A syringe pump's sloping front panel, 1.5 mm aluminium sheet, needs something behind each end for a side screw to pull on. The M3 screw comes in through the pump's double end wall, parallel to the panel's underside and 5.6 mm below it. It needs a clinch nut there, with a head 6.3 mm across on the side away from the wall.

Take the inner face of the wall as datum. The piece must stay 0.3 mm off it for paint, and a lamp's body leaves 15 mm of room inward. Along the slope there is about 100 mm. The only load is the screw's pull and the odd knock when the panel is handled. Panel and piece are painted together. We use two in each pump, 2,000 a year.

Two faces at right angles are all this needs: one flat against the panel, one across the screw. Stock 6063 aluminium angle, 14 x 14 x 2 mm, gives both without a bend, so the piece is sawn to length and drilled once. It is spot-welded to the panel before painting, which leaves no screw heads on the front.

The 14 mm leg and its 0.3 mm paint gap fit the 15 mm beside the lamp. A length of 80 mm spreads the welds along the slope and stays clear of the panel's bends.

The 4.2 mm hole for the clinch nut is 5.6 mm from the face that meets the panel. That leaves about 0.4 mm between the nut's head and the other leg. The hole is at mid-length, so the same piece serves both ends.

The part in build123d (millimetres):

```python
"""Panel stay. An angle along x: one leg lies under the slope, the other holds a clinch nut.
y runs inward from the face toward the wall, which stands 0.3 mm off the wall; z runs from the panel's underside into the pump."""

from math import cos, radians, sin, tan
from build123d import *

LENGTH, DEPTH = 226, 174
WALL_Z = 92
SHEET = 1.5
SLOPE_Y, SLOPE_ANGLE = 99, 45
LIP_Z = WALL_Z - (DEPTH - SLOPE_Y) * tan(radians(SLOPE_ANGLE))
END_SCREWS = REAR_SCREW, FRONT_SCREW = (7, 49), (128, 53)
STAY_L = 80
STAY_LEG = 14
STAY_T = 2
CLINCH_HOLE = 4.2
PANEL = Plane((LENGTH / 2, (SLOPE_Y + DEPTH) / 2, (WALL_Z + LIP_Z) / 2), x_dir=(-1, 0, 0),
              z_dir=(0, sin(radians(SLOPE_ANGLE)), cos(radians(SLOPE_ANGLE))))
STAY_HOLE = -PANEL.to_local_coords(Vector(0, *FRONT_SCREW)).Z - SHEET


def rounded(*corners):
    """A polygon of (x, y) or (x, y, radius) corners."""
    with BuildSketch() as shape:
        Polygon(*[c[:2] for c in corners], align=None)
        for c in corners:
            if len(c) == 3:
                fillet(shape.vertices().sort_by_distance((*c[:2], 0))[0], c[2])
    face = shape.face()
    return face if face.normal_at().Z > 0 else -face


def turned(*profile):
    """A solid of revolution about z, from (radius, z) corners."""
    with BuildPart() as body:
        with BuildSketch(Plane.XZ):
            add(rounded(*profile))
        revolve(axis=Axis.Z)
    return body.part


def bored(at, along, d, depth, point=False):
    """The room of a hole, flat or with a 118 degree drill point."""
    return Plane(at, z_dir=along) * turned((0, 0), (d / 2, 0), (d / 2, depth), (0, depth + point * d / 2 / tan(radians(59))))


with BuildPart() as stay:
    with BuildSketch(Plane.YZ):
        Polygon((0, 0), (STAY_LEG, 0), (STAY_LEG, STAY_T), (STAY_T, STAY_T), (STAY_T, STAY_LEG), (0, STAY_LEG), align=None)
    extrude(amount=STAY_L / 2, both=True)
    add(bored((0, 0, STAY_HOLE), (0, 1, 0), CLINCH_HOLE, STAY_T), mode=Mode.SUBTRACT)

result = stay.part
```
